- Purpose: to lock two building pieces together where their grooves face each other across touching faces.
- Datum: the plane where the faces touch. Each groove has a 3 mm mouth there and a 4.1 mm round core centred 2.4 mm from it. The shallowest grooves are 2.9 mm deep.
- Both grooves run the same way. One is 15 mm long, the other 15 or 30 mm; other pieces may close their ends.
- A child slides the part in from one end and pushes it out again, many times. It must not fall out.
- Load: up to 30 N across the grooves, along the touching faces, when somebody leans on the finished car.
- Dry rooms.
- 140,000 a year.

Two peg heads back to back fill both grooves. The heads are 4.16 mm wide in a 4.1 mm core, so they grip by 0.06 mm. The 2.9 mm neck passes the mouth with 0.1 mm to spare. Each head is cut flat at 2.8 mm, just past its widest point, and so clears the floor of a 2.9 mm groove.

The strip is 14.4 mm long and stays 0.3 mm inside each end of a 15 mm groove. Its ends narrow to about 3.2 mm, so it finds the groove by hand.

Acetal slides easily and springs back after each use. Across the grooves, 30 N over a neck of 2.9 x 14.4 mm is 0.7 N/mm² in shear. The section can be drawn sideways without undercuts, so a plain two-plate injection mould makes it, which matters at 140,000 a year.

CAD program (FreeCAD, mm):

```python
"""Connector 15."""

import math

import FreeCAD as App
import Part
from FreeCAD import Vector

GRID = 15
EDGE = 0.3  # broken edges of the blocks
GROOVE_CENTRE = 2.4
PEG_D, PEG_NECK, PEG_H = 4.16, 2.9, 2.8  # the head's flanks are tight in the groove


def peg_outline():
    """Neck and head of a peg that stands on z = 0."""
    r = PEG_D / 2
    neck = PEG_NECK / 2
    neck_top = GROOVE_CENTRE - math.sqrt(r**2 - neck**2)
    flat = math.sqrt(r**2 - (PEG_H - GROOVE_CENTRE) ** 2)

    a = Vector(0, -neck, 0)
    b = Vector(0, neck, 0)
    c = Vector(0, neck, neck_top)
    d = Vector(0, flat, PEG_H)
    e = Vector(0, -flat, PEG_H)
    f = Vector(0, -neck, neck_top)
    edges = [
        Part.LineSegment(a, b).toShape(),
        Part.LineSegment(b, c).toShape(),
        Part.Arc(c, Vector(0, r, GROOVE_CENTRE), d).toShape(),
        Part.LineSegment(d, e).toShape(),
        Part.Arc(e, Vector(0, -r, GROOVE_CENTRE), f).toShape(),
        Part.LineSegment(f, a).toShape(),
    ]
    return Part.Face(Part.Wire(edges))


length = GRID

x = length / 2 - EDGE
peg = peg_outline().translated(Vector(-x, 0, 0)).extrude(Vector(2 * x, 0, 0))
strip = peg.fuse(peg.rotated(Vector(0, 0, 0), Vector(1, 0, 0), 180)).removeSplitter()

# lead-in at both ends
y = (PEG_D + 0.4) / 2
c = 0.7
corners = [
    (x, -y + c),
    (x, y - c),
    (x - c, y),
    (-x + c, y),
    (-x, y - c),
    (-x, -y + c),
    (-x + c, -y),
    (x - c, -y),
]
points = [Vector(px, py, -PEG_D) for px, py in corners]
lead = Part.Face(Part.makePolygon(points + points[:1])).extrude(Vector(0, 0, 2 * PEG_D))

result = strip.common(lead)
Part.show(result)
```
